The base carries a bench robot's arm and houses its shoulder drive and connectors. Heights are from the table, radii from the shoulder axis; angles run anticlockwise, seen from above, and the connector plate faces 270°.

- Table: four M12 bolts on a 200 mm square; foot within 270 mm square.
- Drive: lowered in from above onto a face at 308. Pilot 170 mm diameter, 10 deep; six M6 at radius 92, at 30° and every 60°; one 5 mm dowel at radius 92, 120°. Below, it is 169 mm wide down to 281, 140 mm down to 252, and its motor ends at 130.
- Connector plate: 106 × 276 mm, upright, back face 113 from the axis, lower edge at 23. Four M4, 47.5 to each side, at 30 and 292. Its parts need an opening 92 wide from 35 to 282.
- Floor plate: 222 mm diameter, 1.5 thick, four M4 at radius 104 with 2.2 mm heads, all above the table face.
- Loads: 134 N m tilting; 730 N m about the axis in a crash.
- 1,200 a year, dry workshop.

The drive needs a round, stiff housing and the connectors a flat face, so I cast a column with a flat-sided boss on one side. At 1,200 a year a gravity die in A356 pays. A slide forms the window, and the column tapers 1°, from about 210 mm at the foot to 200 at the top.

The wall is 10 mm. If the window makes the column count as an open tube some 550 mm round, the crash torque gives 3 × 730,000 / (550 × 10²) = 40 MPa, which the alloy bears.

A 22 mm deep ring at the top takes the pilot bore and the M6 threads. The foot is 242 mm square and 20 thick, with 28 mm seats cast in for the bolts' 24 mm washers. These must be fitted: the holes are 16 mm, and an M12 head, 18 mm across, would sink into their edges. Underneath, a 4.5 mm recess takes plate and screw heads, 3.7 mm together. The connector plate lies in a 1 mm recess with 0.5 mm of gap around it. Three milling set-ups finish the part, and it is painted.

The part in CadQuery (millimetres):

```python
"""Base."""

import math
import cadquery as cq

PITCH = {3: 0.5, 4: 0.7, 5: 0.8, 6: 1, 8: 1.25}
TAP_DRILL = {3: 2.5, 4: 3.3, 5: 4.2, 6: 5, 8: 6.8}
STOCK = 1.5
DRAFT = 1.5
DOWEL_D = 5
TIGHT = 0.02


def polar(radius, angle):
    return radius * math.cos(math.radians(angle)), radius * math.sin(math.radians(angle))


def circle_of(radius, count, start=0):
    return [polar(radius, start + 360 * k / count) for k in range(count)]


def both_sides(*points):
    return [(x, side * y) for x, y in points for side in (1, -1)]


FOOT, FOOT_T, FOOT_R = 242, 20, 20
FOOT_HOLES, FOOT_HOLE_D, FOOT_SEAT_D, FOOT_SEAT_DEPTH = both_sides((100, 100), (-100, 100)), 16, 28, 2.5  # M12 bolts on a 200 mm square
COLUMN_R, COLUMN_H, COLUMN_DRAFT, COLUMN_COVE = 100, 308, 1, 3
COLUMN_WALL, COLUMN_DECK, COLUMN_BORE = 10, 22, 170
FACE_Y, FACE_W, FACE_TOP, FACE_COVE = 113, 113, 302, 6  # the flat-sided boss that carries the connector plate
FACE_RIM, FACE_GAP, FACE_STOCK = 1, 0.5, 0.4  # the plate lies in a recess so deep, with this gap all round
WINDOW_W, WINDOW_LOW, WINDOW_HIGH, WINDOW_R = 94, 34, 284, 4
BOTTOM_COVER_D, BOTTOM_RECESS = 222, 4.5
BOTTOM_SCREWS = circle_of(104, 4, 45)
FLANGE_SCREWS, FLANGE_DOWEL = circle_of(92, 6, 30), [polar(92, 120)]
PANEL_W, PANEL_LOW, PANEL_HIGH, PANEL_CORNER = 106, 23, 299, 1.5
PANEL_SCREWS = [(side * 47.5, y) for y in (30, 292) for side in (1, -1)]


def turned(section):
    return cq.Workplane("XZ").polyline(section).close().revolve(360, (0, 0, 0), (0, 1, 0))


def blind_holes(workplane, points, size, pilot, depth, deep, way=-1):
    """What the drill and the tap or reamer take away at these points."""
    r, core = size / 2, pilot / 2
    tip = deep + core / math.tan(math.radians(59))
    wall = [(0, 0), (r, 0), (r, depth), (core, depth), (core, deep), (0, tip)]
    tool = turned([(radius, way * z) for radius, z in wall]).val()
    return workplane.pushPoints(points).eachpoint(lambda loc: tool.moved(loc), True)


def tapped_holes(workplane, points, size, depth, way=-1):
    return blind_holes(workplane, points, size, TAP_DRILL[size], depth, depth + 3 * PITCH[size], way)


def drafted(radius, start, end, draft, x=0, y=0):
    """A round boss or core that has this radius at start and narrows toward end."""
    height = abs(end - start)
    small = radius - height * math.tan(math.radians(draft))
    return cq.Workplane(obj=cq.Solid.makeCone(
        radius, small, height, cq.Vector(x, y, start), cq.Vector(0, 0, math.copysign(1, end - start))
    ))


def rounded(width, height, radius):
    return cq.Sketch().rect(width, height).vertices().fillet(radius)


def slab(low, high):
    """Everything between two heights."""
    return cq.Workplane("XY", origin=(0, 0, low)).box(2 * FOOT, 2 * FOOT, high - low, centered=(True, True, False))


def window_core():
    """The opening behind the connector plate."""
    return (
        cq.Workplane("ZX", origin=(0, -FOOT / 2 - 1, (WINDOW_LOW + WINDOW_HIGH) / 2))
        .placeSketch(rounded(WINDOW_HIGH - WINDOW_LOW + 2, WINDOW_W + 2, WINDOW_R + 1))
        .extrude(52, taper=1)
    )


def column_core():
    """The room inside the column, open at both ends."""
    slope = math.radians(COLUMN_DRAFT)
    taper = math.tan(slope)
    r, deck, neck = COLUMN_R - COLUMN_WALL, COLUMN_H - COLUMN_DECK, COLUMN_BORE / 2 - STOCK
    corner, chamfer = r + COLUMN_DECK * taper, 3
    return turned([
        (0, -STOCK),
        (r + (COLUMN_H + STOCK) * taper, -STOCK),
        (corner + chamfer * math.sin(slope), deck - chamfer * math.cos(slope)),
        (corner - chamfer, deck),
        (neck, deck),
        (neck - 0.8, COLUMN_H + STOCK),
        (0, COLUMN_H + STOCK),
    ])


def base_outside():
    taper = math.tan(math.radians(COLUMN_DRAFT))
    r, grow = COLUMN_R + (COLUMN_H + STOCK - FOOT_T) * taper, (FACE_TOP - FOOT_T) * taper

    reach = FACE_Y + FACE_RIM + FACE_STOCK + grow
    boss = (
        cq.Workplane("XY", origin=(0, -reach / 2, FOOT_T))
        .rect(FACE_W + 2 * grow, reach)
        .extrude(FACE_TOP - FOOT_T + 2, taper=COLUMN_DRAFT)
        .intersect(slab(FOOT_T, FACE_TOP))
    )
    column = (
        drafted(r, FOOT_T, COLUMN_H + STOCK, COLUMN_DRAFT)
        .union(boss)
        .edges()
        .filter(lambda e: e.Length() > COLUMN_H / 2 and -100 < e.Center().y < -50)
        .fillet(FACE_COVE)
    )

    foot = (
        cq.Workplane("XY", origin=(0, 0, -STOCK))
        .placeSketch(rounded(FOOT, FOOT, FOOT_R))
        .extrude(FOOT_T + STOCK + 2, taper=DRAFT)
        .intersect(slab(-STOCK, FOOT_T))
        .faces(">Z")
        .edges()
        .fillet(1)
    )

    # the cove round the column
    x, z = r + COLUMN_COVE - 0.1, FOOT_T + COLUMN_COVE + 0.02
    diagonal = COLUMN_COVE * math.sqrt(0.5)
    cove = (
        cq.Workplane("XZ")
        .moveTo(r - COLUMN_COVE, FOOT_T)
        .lineTo(r + COLUMN_COVE, FOOT_T)
        .lineTo(r + COLUMN_COVE, z - math.sqrt(COLUMN_COVE**2 - 0.1**2))
        .threePointArc(
            (x - diagonal, z - diagonal),
            (x - math.sqrt(COLUMN_COVE**2 - 0.02**2), FOOT_T + COLUMN_COVE),
        )
        .lineTo(r - COLUMN_COVE, FOOT_T + COLUMN_COVE)
        .close()
        .revolve(360, (0, 0, 0), (0, 1, 0))
    )

    body = foot.union(column).union(cove)
    for x, y in FOOT_HOLES:
        body = body.cut(drafted(FOOT_SEAT_D / 2, FOOT_T, FOOT_T - FOOT_SEAT_DEPTH, 10, x, y))
    return body


base = base_outside().cut(column_core()).cut(window_core()).intersect(slab(0, COLUMN_H))

# the connector plate's face and recess
base = base.cut(
    cq.Workplane("XY", origin=(0, -FACE_Y - FACE_RIM - FOOT, FOOT_T))
    .box(FOOT, FOOT, COLUMN_H, centered=(True, False, False))
)
base = base.cut(
    cq.Workplane("XZ", origin=(0, -FACE_Y, (PANEL_LOW + PANEL_HIGH) / 2))
    .placeSketch(rounded(PANEL_W + 2 * FACE_GAP, PANEL_HIGH - PANEL_LOW + 2 * FACE_GAP, PANEL_CORNER + FACE_GAP))
    .extrude(FACE_RIM)
)

# a bored seat with a lead-in at its mouth
bore, seat_floor = COLUMN_BORE / 2, COLUMN_H - COLUMN_DECK - 0.5
base = base.cut(turned([
    (0, COLUMN_H), (bore + 0.5, COLUMN_H), (bore, COLUMN_H - 0.5), (bore, seat_floor), (0, seat_floor)
]))
base = base.cut(cq.Workplane("XY").circle(BOTTOM_COVER_D / 2 + 1).extrude(BOTTOM_RECESS))

bottom = cq.Workplane("XY", origin=(0, 0, BOTTOM_RECESS))
flange = cq.Workplane("XY", origin=(0, 0, COLUMN_H))
face = cq.Workplane("XZ", origin=(0, -FACE_Y, 0))  # x across, y up, z toward the connector plate
dowel = DOWEL_D - TIGHT

base = (
    base.cut(cq.Workplane("XY").pushPoints(FOOT_HOLES).circle(FOOT_HOLE_D / 2).extrude(FOOT_T))
    .cut(tapped_holes(bottom, BOTTOM_SCREWS, 4, 8, way=1))
    .cut(tapped_holes(flange, FLANGE_SCREWS, 6, 13))
    .cut(blind_holes(flange, FLANGE_DOWEL, dowel, round(dowel - 0.2, 1), 6, 7.5))
    .cut(tapped_holes(face, PANEL_SCREWS, 4, 9))
)

result = base
```
